Two geared wheels push solder wire to a robot's iron. This part is the rim of the smaller one, which a spring presses against the wire. 600 a year.

Sizes are from the face of the slider that carries it, along the axle:
- Bush: 8.03 mm outside, from 1 to 9 mm, pressed into this part and into the gear.
- Gear: 15 teeth, module 1, from 5.5 to 9.5 mm; this part must keep it at that distance.
- Driving wheel: 25 teeth, with a rim 24.5 mm across and 3 mm wide, centred at 2 mm. With the slider shut the axles are 20 mm apart.
- Wire: 0.6 to 1.2 mm thick, centred at 2 mm. The shut gap should be 0.5 mm.
- The spring presses with 11 to 19 N. The wire must not slip, and flux gets everywhere.

The shut gap settles the diameter. With axles 20 mm apart and a driving rim of 12.25 mm radius, a gap of 0.5 mm leaves 7.25 mm, so the rim is 14.5 mm across. That is just under the gear's 15 mm pitch circle, and the two rims' surface speeds differ by only 1.4%.

The rim is 3 mm wide, as on the driving wheel, and knurled to grip the wire. Behind it a shoulder, 11 mm across and 2 mm long, keeps the gear away from the wire.

Stainless 303 resists flux and turns easily. Bore and rim are finished in one holding, so they run true and the squeeze stays even round each turn. The 8 mm bore is 0.03 mm tight on the bush, which joins roller and gear without a screw or key.

The model, in CadQuery:

```python
"""Pinch roller. z runs along the axle, and the slider's face lies at z = 5.5."""

import cadquery as cq

MODULE = 1
PINCH_TEETH = 15
NIP = 0.5
ROLLER_W = (6, 9)
GEAR_W = (11, 15)
GEAR_BORE = 8


def turned(*outline):
    """Revolves an outline of (diameter, z) about z."""
    return (
        cq.Workplane("XZ")
        .polyline([(d / 2, z) for d, z in outline])
        .close()
        .revolve(360, (0, 0), (0, 1))
    )


def roller_rim(teeth):
    """The rim of a roller, half the nip under its gear's pitch circle. It is drawn smooth, without its knurl."""
    return [(MODULE * teeth - NIP, w) for w in ROLLER_W]


roller = turned(
    (GEAR_BORE, ROLLER_W[0]),
    *roller_rim(PINCH_TEETH),
    (GEAR_BORE + 3, ROLLER_W[1]),
    (GEAR_BORE + 3, GEAR_W[0]),
    (GEAR_BORE, GEAR_W[0]),
)

result = roller
```
